Behind each leg of a toy robot runs a load-bearing strut whose upper part is a curved blade, and it should look like a ribbed hydraulic hose. The blade is 5.4 mm thick and 10 mm deep. It follows an arc of 58.3 mm radius, 35.4 mm long, and reaches 3.2 mm to the outside of that arc and 6.8 mm to the inside. Its outer edge is fully rounded. The cover goes on from the two sides of the blade after the strut is closed, may be up to 11 mm across, and carries nothing. Two pieces dress one strut, so the yearly number is 120,000.

The strut already carries the load, so this is a thin dress for it: half of a bent, ribbed tube in grey ABS, glued to the blade's side.

The tube's core is 8.6 mm across and the ribs reach 9.6 mm. Its groove follows the blade with 0.05 mm of clearance, leaving about 1.5 mm of wall at the side and 1 mm behind. The blade reaches further inward than the tube does, so the cover is open there and wraps the outer edge and part of the sides.

Thirteen ribs stand at even pitch, about 2.7 mm, and the piece is symmetrical about the middle of its arc. Turned over, it therefore fits the other side, and one mould serves all four places. The flat split face is the parting, and the core forms the groove, so no slide is needed.

The part in CadQuery (millimetres):

```python
"""Hose half. Two of them close round the back of the strut's blade as a ribbed hose."""

from math import degrees
import cadquery as cq

HOSE_LINE, HOSE_D = [(27.3, 141), (24.3, 124), (16, 108)], 9.6
BLADE = (6.8, 3.2, 5.4)  # the strut's upper part: its reach before and behind the hose's line, and its thickness

# The hose's arc: its radius and its half angle. The half itself is drawn from one end, which lies at the origin.
arc = cq.Edge.makeThreePointArc(*(cq.Vector(0, y, z) for y, z in HOSE_LINE))
radius = arc.radius()
half = degrees(arc.Length() / radius) / 2
ribs, hub = 13, ((-radius, 0, 0), (-radius, 0, 1))

hose = cq.Workplane("XZ").circle(HOSE_D / 2 - 0.5).revolve(2 * half, (-radius, 0), (-radius, 1))

rib_profile = (
    cq.Sketch()
    .polygon([(-0.95, 0), (-0.7, -HOSE_D / 2), (0.7, -HOSE_D / 2), (0.95, 0), (-0.95, 0)])
    .vertices("<Y")
    .fillet(0.55)
)
rib = cq.Workplane("YZ").placeSketch(rib_profile).revolve(360, (0, 0), (1, 0))
for k in range(ribs):
    hose = hose.union(rib.rotate(*hub, (k + 0.5) * 2 * half / ribs))

# Half of the blade's section, revolved about the centre of the hose's arc
grown = 0.05
front, back, thick = BLADE[0] + grown, BLADE[1] + grown, BLADE[2] / 2 + grown
blade_section = (
    cq.Sketch()
    .polygon([(-front, 0), (back, 0), (back, thick), (-front, thick), (-front, 0)])
    .vertices(">X and >Y")
    .fillet(thick - 0.05)
)
blade = cq.Workplane("XZ").placeSketch(blade_section).revolve(360, (-radius, 0), (-radius, 1))

below = cq.Workplane("XY").rect(200, 200).extrude(-20)
result = hose.cut(below).cut(blade)
```
